Forty loose pins form the fixed teeth of a cycloidal reducer. Two lobed steel discs roll past them and push them into their grooves.

1. Each pin lies half sunk in an iron groove of 10 mm H7, 40 mm long, closed at both ends by flat bearing rings.
2. It must be free to roll, and must never be pinched endways.
3. Each disc bears on about half the length, with about 5 kN at a start if the load spreads smoothly over half the pins. Contact pressure at rated torque is estimated at 1,800 MPa.
4. Grooves differ in place by up to 0.03 mm. The play of the mesh has to be set groove by groove, to a few microns.
5. Pins are slid in endways, greased, past the discs.
6. Needed: 120,000 a year.

A contact pressure near 1,800 MPa calls for a fully hard roller, so the pin is bearing steel 100Cr6, hardened through to about 61 HRC. At 120,000 a year it is cropped and sized cold from wire, which wastes almost nothing, then ground centreless and on its ends.

The length is 39.8 mm, 0.2 short of the space, so the rings cannot pinch it. One pin serves both discs. The middle grade is 9.994 mm, 0.006 under the smallest groove. Each lot is ground to one grade in steps of 0.002 mm, and the groove's gauged size and place decide which grade it gets. That is cheaper than holding every groove to a few microns. Chamfers of 0.5 mm at both ends lead the pin in past groove and lobes.

The model, in OpenSCAD:

```openscad
// Ring pin.

$fn = 96;

EDGE = 0.5;
PIN_D = 10;
PIN_FIT = 0.006;  // the middle grade: pins are sorted in steps of 0.002, from 9.976 to 10.012, to set the play of the mesh
PIN_END_PLAY = 0.2;
RING_Z0 = 32;
RING_Z1 = 72;
PIN_L = RING_Z1 - RING_Z0 - PIN_END_PLAY;

module pin() {
    r = (PIN_D - PIN_FIT) / 2;
    rotate_extrude()
        polygon([
            [0, 0],
            [r - EDGE, 0],
            [r, EDGE],
            [r, PIN_L - EDGE],
            [r - EDGE, PIN_L],
            [0, PIN_L]
        ]);
}

pin();
```
